A transport robot's drive wheel and rear castor share one swinging arm on each side. Design the arm's plate; 600 are needed a year, for left and right.

Positions are y rearward from the wheel's axle and z above the floor.
- Drive unit at (0, 100): 112 mm spigot, four M8 screws on a 130 mm circle at 45°.
- Pivot boss at (290, 115): 46 mm spigot, welded in.
- Castor pad, 76 mm long, centred on y 375, top at z 110, welded under the arm. Two of its M8 screws end at y 352 and 398, partly under the plate.
- A fixed 26 mm rubber-like sleeve at (100, 115) must stop the swing at 1.8° each way.
- The arm moves between a chassis wall and the wheel, 34 mm apart.
- Loads: 3 kN up at the castor, whose centre lies 11 mm inboard of that wall's outer face and whose contact may trail 20 mm to any side of it; 1.4 kN up at the wheel; a spring pressing down with up to 1.6 kN at y 160.

All interfaces lie in one plane, so the arm can be a flat plate: 15 mm S355, laser-cut. In the 34 mm gap that leaves 19 mm, shared between both sides.

The castor end governs. Over the castor's first thread only 28 mm of plate remain, and 3 kN × 43 mm over 15 × 28² / 6 = 1,960 mm³ gives 66 MPa. The castor stands 26.5 mm beside the plate's middle, and in a turn its contact trails up to 20 mm further inboard. 3 kN × 46.5 mm of twist add some 90 MPa of shear. Even if both peaks met, they would amount to some 170 MPa of equivalent stress, half the yield point; S355 bears both. Toward the pivot it deepens to 78 mm, which makes up for the boss's hole.

The drive unit sits in a 112 mm H7 seat, inside a round head of 76 mm radius. This seat is cut after welding, in one set-up with the boss's bore, so that wheel and pivot stay parallel. Lead-ins on both faces let the same plate serve left and right.

The stop needs no extra part. A 38 mm hole round the 26 mm sleeve leaves 6 mm all round, and 6 mm at 190 mm from the pivot is 1.8°. Two notches of 6 mm radius in the lower edge clear the castor's threads.

CAD program (CadQuery, mm):

```python
"""Rocker, drawn flat: x is the brief's y, y is the brief's z, and z runs through the plate's thickness."""

import math
import cadquery as cq

WHEEL_D = 200
AXLE_Z = WHEEL_D / 2
DRIVE_SPIGOT = 112
DRIVE_CIRCLE = 130
PLATE_T = 15
TAB_PLAY = 0.2
CASTOR_H = 100
CASTOR_HOLES = (74, 46)
REAR_CASTOR_Y = 375
PAD_L = 76
CASTOR_PAD_T = 10
PIVOT_Y = 290
PIVOT_Z = 115
ROCKER_SWING = 1.8
ROCKER_STOP_ARM = 190
BUFFER_D = 26
BOSS_SPIGOT = 46
LEAD_IN = 0.5
CLEAR = {3: 3.4, 4: 4.5, 5: 5.5, 6: 6.6, 8: 9, 10: 11}

PIVOT_AXIS = (PIVOT_Y, PIVOT_Z)
ARM_Z = CASTOR_H + CASTOR_PAD_T  # the arms stand on the castor pads


def buffer_hole(arm, swing):
    return round(BUFFER_D + 2 * arm * math.radians(swing))


tail = REAR_CASTOR_Y + PAD_L / 2 - 8
rocker = (
    cq.Workplane("XY")
    .polyline([(10, 46), (110, 76), (PIVOT_Y + 15, 76), (REAR_CASTOR_Y - PAD_L / 2 - 4, ARM_Z), (tail, ARM_Z), (tail, ARM_Z + 20),
               (PIVOT_Y + 25, 154), (10, 154)])
    .close()
    .extrude(PLATE_T)
    .edges("|Z")
    .fillet(5)
)
drive_pad = cq.Workplane("XY").center(0, AXLE_Z).circle(DRIVE_CIRCLE / 2 + 11).extrude(PLATE_T)
rocker = rocker.union(drive_pad)

# beside the castor's threads
castor_reliefs = (
    cq.Workplane("XY", origin=(REAR_CASTOR_Y, ARM_Z, 0))
    .rarray(CASTOR_HOLES[1], 1, 2, 1)
    .circle(6)
    .extrude(PLATE_T)
)
rocker = rocker.cut(castor_reliefs)

# H7 bore for the drive, with a lead-in on both faces
rocker = (
    rocker.faces(">Z").workplane(origin=(0, AXLE_Z, 0))
    .hole(DRIVE_SPIGOT)
    .edges("%CIRCLE")
    .filter(lambda e: abs(e.radius() - DRIVE_SPIGOT / 2) < 0.01)
    .chamfer(LEAD_IN)
)

rocker = (
    rocker.faces(">Z").workplane(origin=(0, 0, 0))
    .pushPoints([(PIVOT_Y - ROCKER_STOP_ARM, PIVOT_Z)])
    .hole(buffer_hole(ROCKER_STOP_ARM, ROCKER_SWING))
    .faces(">Z").workplane(origin=(0, 0, 0))
    .pushPoints([PIVOT_AXIS])
    .hole(BOSS_SPIGOT + TAB_PLAY)
    .faces(">Z").workplane(origin=(0, AXLE_Z, 0))
    .polarArray(DRIVE_CIRCLE / 2, 45, 360, 4)
    .hole(CLEAR[8])
)

result = rocker
```
